In the shin of a prosthetic knee, a compression spring pushes the leg straight. This part carries the spring's lower end and passes on the adjuster's push.

- The spring is 12 mm outside and 8.6 mm inside, 71.5 mm long when free. It works between 56 and 40.8 mm and tends to bow.
- It stands in an anodised aluminium bore of 12.5 mm.
- An M5 screw presses on the middle of the part from below and moves it up by 4 mm. The part must slide without jamming.
- The spring's other end sits under a closed piston crown, which the part must never touch.
- Force: 60 to 120 N, pulsing at every step.
- Moisture can reach it.

A free spring nearly seven times as long as its mean diameter bows and scrapes its bore, so the seat also has to guide it. A flange carries the end coil, and a pin rises inside the spring.

The flange is 12.2 mm across, 0.15 mm clear of the bore all round, and 2 mm thick. Its lower edge is chamfered to lead it into the bore.

The pin is 8.2 mm across, which leaves 0.2 mm to the coils on each side, and stands 20 mm high. That supports the lower part of the spring, yet with the spring at its shortest, 40.8 mm, the pin still ends about 21 mm below the crown. The last 2 mm taper, so the spring drops over it easily.

I turn it from brass C360. It cuts quickly, slides on anodised aluminium and doesn't rust. The underside is plain and flat for the screw.

The part in FreeCAD (millimetres):

```python
"""Spring seat."""

import FreeCAD as App
import Part
from FreeCAD import Vector

EDGE = 0.5
SEAT_D = 12.2
SEAT_L = 2
SEAT_PIN_D = 8.2
SEAT_PIN_L = 20


def turned(profile):
    """A solid of revolution about z from points (radius, z)."""
    points = [Vector(x, 0, z) for x, z in profile]
    face = Part.Face(Part.makePolygon(points + points[:1]))
    return face.revolve(Vector(0, 0, 0), Vector(0, 0, 1), 360)


r, pin, top = SEAT_D / 2, SEAT_PIN_D / 2, SEAT_L + SEAT_PIN_L

result = turned([(0, 0), (r - EDGE, 0), (r, EDGE), (r, SEAT_L), (pin, SEAT_L), (pin, top - 2), (pin - 1, top), (0, top)])
Part.show(result)
```
